Several units in our mine robot are screwed down 40 mm above a flat steel plate, each to a few identical supports with an M6 thread at the top. Please design that support.

It carries a 34 kg battery on four points, a circuit breaker on four, and a 2 mm deck panel on six. The screws reach up to 12 mm into it. The battery's side lies 16 mm from the support's axis.

The worst load is the battery in a 3 g knock: 250 N sideways at the top of each support. Some sit in a closed box, others under the deck where it is damp. Once in place they are never removed. That makes 14 per robot and 700 a year.

Fourteen identical supports suit a plain piece of mild steel bar, turned to length, tapped and welded down by its foot.

I choose 20 mm diameter. It leaves 6 mm to the battery for the weld. The knock gives 250 N × 40 mm = 10 N m at the foot, or 13 MPa in the bar, so strength does not decide the size.

The M6 thread is 14 mm deep, for screws that reach 12 mm. The hole is blind and ends about 18 mm down, which leaves 22 mm of solid steel between the thread and the weld. Both ends have their edges broken by 0.5 mm.

CAD program (OpenSCAD, mm):

```openscad
// Boss.

$fn = 96;

PITCH = 1.0;  // M6, metric coarse
BOSS_D = 20;
BOSS_H = 40;
CHAMFER = 0.5;
TAP_D = 6;
TAP_DEPTH = 14;
eps = 0.01;

// Blind tapped hole, with the core hole's run-out and point.
module tap(d, depth, pitch) {
    core = (d - pitch) / 2;
    end = -depth - 2.5 * pitch;
    rotate_extrude()
        polygon([
            [0, eps], [d / 2, eps], [d / 2, -depth],
            [core, -depth], [core, end], [0, end - 0.6 * core]
        ]);
}

// A turned cylinder, chamfered at both ends.
module spin(r, h, c) {
    rotate_extrude()
        polygon([
            [0, 0], [r - c, 0], [r, c],
            [r, h - c], [r - c, h], [0, h]
        ]);
}

module boss() {
    difference() {
        spin(BOSS_D / 2, BOSS_H, CHAMFER);
        translate([0, 0, BOSS_H]) tap(TAP_D, TAP_DEPTH, PITCH);
    }
}

boss();
```
